All four wheels of an outdoor robot need a cover over the fastening at their centre, 240 a year. Both kinds of wheel offer the same seat: a 28 mm bore, at least 7 mm deep, with a 0.5 mm chamfer at its mouth.

In the rear wheels a screw head 14 mm across comes to 0.6 mm below the mouth, on a washer 16 mm across whose top lies 5 mm below it. The cover carries no load, but it must stay in over bumps, keep dust out and come off often with a plain blade, without marking the wheel.

An O-ring can hold the cover and seal it, so no thread or clip is needed in the wheel. The plug is 27.8 mm across and 6 mm long, with a groove 2.65 mm wide and 24.6 mm at its root. That leaves 1.7 mm for a 2 mm cord, a squeeze of 15 %.

The rear wheel's screw head stands inside the plug's length. A 20 mm bore clears it by 3 mm all round and the washer by 2 mm. It runs on to a 3 mm roof, and 2.3 mm of wall remains behind the groove.

The visible rim is 35 mm across. Under it a neck of 31 mm, 1.5 mm high, leaves a gap where a blade can lift the cap. Everything is round, so I turn it from 6061-T6 bar and face the outside in soft jaws.

CAD program (build123d, mm):

```python
"""Hub cap."""

from build123d import *

LEAD_IN = 0.5
CAP_D, CAP_H, CAP_SEAT_D, CAP_PLUG_L, CAP_BORE = 35, 8, 28, 6, 20
CAP_GROOVE = (24.6, 2.65)
CAP_GROOVE_Z = -4.5
CAP_NECK = (31, 1.5)  # leaves a gap for a blade under the cap's rim


def turned(*corners):
    """A solid of revolution about z from (diameter, z) corners."""
    with BuildPart() as part:
        with BuildSketch(Plane.XZ):
            Polygon(*[(d / 2, z) for d, z in corners], align=None)
        revolve(axis=Axis.Z)
    return part.part


CAP_PLUG_D, CAP_HOLLOW = CAP_SEAT_D - 0.2, CAP_H - 3

c, (neck, gap), (root, width), z = LEAD_IN, CAP_NECK, CAP_GROOVE, CAP_GROOVE_Z

result = turned((CAP_BORE, -CAP_PLUG_L), (CAP_PLUG_D - 2 * c, -CAP_PLUG_L), (CAP_PLUG_D, c - CAP_PLUG_L), (CAP_PLUG_D, z), (root, z), (root, z + width), (CAP_PLUG_D, z + width),
              (CAP_PLUG_D, 0), (neck, 0), (neck, gap), (CAP_D, gap), (CAP_D, CAP_H - 1.5), (CAP_D - 3, CAP_H), (0, CAP_H), (0, CAP_HOLLOW), (CAP_BORE, CAP_HOLLOW))
```
